Each entry on a time recorder rings a bell. A pawl lifts this lever, lets it slip, and the lever throws a small hammer on a wire. Places are in mm from the lever's pivot axis.

1. Pivot: 7 mm shoulder screw, 12 long, shared with a 1.6 washer.
2. Pawl: 3 thick. At rest the flat top of its lip is 3.8 above the axis and reaches from 14.2 to 11.4 ahead. It rises on an arc about an axis 53 ahead, and should let go when it has lifted the lever by about 12 degrees.
3. Stop: a fixed 3 mm pin, 11 behind and 4.5 above, ends the fall. The wire then springs on to the bell.
4. Hammer wire: 3 mm. It starts 6 behind and 16 below, and runs forward, 10.7 degrees downward.
5. Life: 1.6 million blows. Make 300 a year.

The beak slides off a hard edge and the tail hits a pin at every entry, so the lever is cut by laser from 450 HB wear plate and needs no heat treatment.

Its beak ends 13.2 mm ahead and 4.8 above the pivot. That leaves 1 mm of free play over the pawl's lip and an overlap of 1.8, which the two arcs use up as the lever rises. The tail reaches 14 mm back, and its top lies 3 mm above the axis, exactly at the underside of the stop pin.

The wire sets the thickness: at 10 mm, a 3 mm hole along the middle leaves 3.5 on each side. The hole goes right through the 12 mm arm and is 2.97 mm, for a press fit. The boss has a radius of 7.5, or 4 mm of metal round the reamed 7.05 bore.

The model, in CadQuery:

```python
"""Hammer lever. Its tail rises against a pin; the wire then springs on, and the hammer strikes and stands clear.

The solid's origin is on the lever's pivot axis; X runs back and Y up.
HAMMER_PIVOT, HAMMER_REST and BEAK count from the axis of the pawl's arc, 53 ahead.
"""

import math

import cadquery as cq

RUN = 0.05
TIGHT = 0.03
PIVOT_D = 7
HAMMER_PIVOT = (53, 0)
HAMMER_REST = (64, 4.5)
BEAK = (39.8, 4.8)
HAMMER_T = 10
HAMMER_DOWN = 16
HAMMER_TILT = 10.7


def drilled(d, depth, origin, way):
    """A hole that goes down from its place, against the way it faces."""
    return cq.Workplane(cq.Plane(origin, xDir=(0, 0, 1), normal=way)).circle(d / 2).extrude(-depth)


x, y, rest = BEAK[0] - HAMMER_PIVOT[0], BEAK[1], HAMMER_REST[1] - 1.5
tilt = math.radians(HAMMER_TILT)
way = (math.cos(tilt), math.sin(tilt), 0)

result = (
    cq.Workplane("XY")
    .polyline([(x, y), (x + 4.5, y + 1.6), (-6, 0), (-6, -HAMMER_DOWN - 6), (6, -HAMMER_DOWN - 4), (6, -3), (14, -3), (14, rest), (6, rest), (2, 9), (x + 5, y + 7.4), (x, y + 0.3)])
    .close()
    .extrude(HAMMER_T)
    .union(cq.Workplane("XY").circle(7.5).extrude(HAMMER_T))
    .cut(cq.Workplane("XY").circle((PIVOT_D + RUN) / 2).extrude(HAMMER_T))
    .cut(drilled(3 - TIGHT, 15, (6 + way[0], -HAMMER_DOWN + way[1], HAMMER_T / 2), way))
)
```
